Please design the seat for the bolt-on blade of a grab shell. The shell is 1,370 mm wide, and we need 160 seats a year.

Measure from the blade's cutting edge, up the shell. The blade is 170 mm wide and 25 mm thick and lies on the outside. Either edge can be turned to work. Eight countersunk M20 × 65 bolts hold it, 85 mm from the edge and 175 mm apart about the middle. Their lock nuts, 30 mm across flats and 20 mm high, are on the inside and are tightened on site with a socket.

Side plates stand on the inner face at both ends, and a 20 mm plate in the middle. Ribs between them take hold from 160 mm upward. All are welded on.

Closing puts 60 kN on the edge, 40 kN of it pulling the blade outward. Rubble slides in over the seat.

The outward 40 kN bends the seat about the ribs' noses: 40,000 × 160 = 6.4 kNm. Across 1,370 mm of 25 mm plate that is 45 MPa, so S355 does, and it welds readily. The blade takes the wear.

The piece is cut from plate, then drilled, pocketed and bevelled on the mill. It starts 12 mm behind the cutting edge, so the blade meets the rubble first. A bevel rises from a 5 mm land over the next 25 mm and leads material in past what would otherwise be a 25 mm step. The plate ends at 230 mm, which gives the ribs 70 mm to hold.

The nuts sit in pockets 48 mm across and 10 mm deep. Half of each nut is sheltered and a socket still fits round it. Under each nut 15 mm of plate remains. With the blade and the nut that makes 60 mm, so the 65 mm bolt passes right through.

The part in CadQuery (millimetres):

```python
"""Lip. x along the blade, y up the shell from the blade's edge, z into the shell."""

import cadquery as cq

WIDTH = 1370
LIP_T, LIP_FROM, LIP_TO, LIP_BEVEL, LIP_LAND = 25, 12, 230, 25, 5
BLADE_W = 170
BLADE_BOLTS, BLADE_PITCH, NUT_POCKET_D, NUT_POCKET = 8, 175, 48, 10
CLEAR = {3: 3.4, 6: 6.6, 8: 9, 10: 11, 12: 13.5, 16: 17.5, 20: 22, 24: 26}

LIP_SECTION = [(LIP_FROM, 0), (LIP_TO, 0), (LIP_TO, LIP_T), (LIP_FROM + LIP_BEVEL, LIP_T), (LIP_FROM, LIP_LAND)]

result = (
    cq.Workplane("YZ")
    .polyline(LIP_SECTION)
    .close()
    .extrude(WIDTH / 2, both=True)
    .copyWorkplane(cq.Workplane("XY", origin=(0, BLADE_W / 2, LIP_T)))
    .rarray(BLADE_PITCH, 1, BLADE_BOLTS, 1)
    .cboreHole(CLEAR[20], NUT_POCKET_D, NUT_POCKET)
)
```
